At a robot's shoulder a hub turns between two cheeks, its end face 0.6 mm from the aluminium cheek. A sprung PTFE face seal lies in a groove in the hub, 95 mm inside and 99.8 mm outside, and presses toward the cheek. It needs a track that it won't wear out.

- The reducer's fixed ring, 70 mm across, is pulled against the cheek side by twelve M3 screws on a 62 mm circle.
- A 53 mm pilot passes through its middle.
- The hub is slid in sideways between the cheeks with the seal already in its groove, and the seal's lip must not catch. The twelve screws go in only afterwards, from the cheek's outer side.
- Sliding speed 0.27 m/s, with coolant and fine chips outside.
- The clamped face carries 107 N m at peak.
- One per robot, 600 robots a year.

The cheek is too soft for a seal in gritty coolant, and a hard insert let into it would need another machined seat. A thin washer clamped with the reducer's ring gives the track without one.

The 0.6 mm gap sets the thickness: at 0.3 mm the washer leaves 0.3 mm for the hub to run. At that thickness I want hard-rolled strip. 301 spring steel is hard as delivered, stays flat, resists coolant, and its bright rolled face serves as the track without grinding. It is cut by laser.

The outside is 101 mm, 0.6 mm beyond the groove all round. So the washer covers the whole seal and shields its lip while the hub slides in. Flange sealant on both its faces holds it to the reducer's ring until the screws do. The bore is 53.3 mm, to clear the pilot. Twelve 3.4 mm holes let the screws through, and the metal between them passes the clamping force on without settling.

The model, in FreeCAD:

```python
"""J2 wear washer."""

import math
import FreeCAD as App
import Part
from FreeCAD import Vector


def circle_of(pcd, angles):
    """Spots on a bolt circle: so many at even steps."""
    angles = [360 * k / angles for k in range(angles)]
    return [Vector(pcd / 2 * math.cos(math.radians(a)), pcd / 2 * math.sin(math.radians(a)), 0) for a in angles]


CLEAR = {3: 3.4, 4: 4.5, 5: 5.5, 8: 9}
HAT_20 = {"spline_pcd": 62, "spline_screws": 12, "pilot": 53}
FACE_SEALS = {"J2": 95, "J3": 85, "J5": 72.5}
FACE_GROOVE = 2.4
WEAR = 0.3


def disc_blank(d, thickness, spots, bore):
    blank = Part.makeCylinder(d / 2, thickness)
    holes = [Part.makeCylinder(bore / 2, thickness)]
    holes += [Part.makeCylinder(CLEAR[3] / 2, thickness, spot) for spot in spots]
    return blank.cut(holes)


axis = "J2"
u = HAT_20

result = disc_blank(FACE_SEALS[axis] + 2 * FACE_GROOVE + 1.2, WEAR, circle_of(u["spline_pcd"], u["spline_screws"]), u["pilot"] + 0.3)
Part.show(result)
```
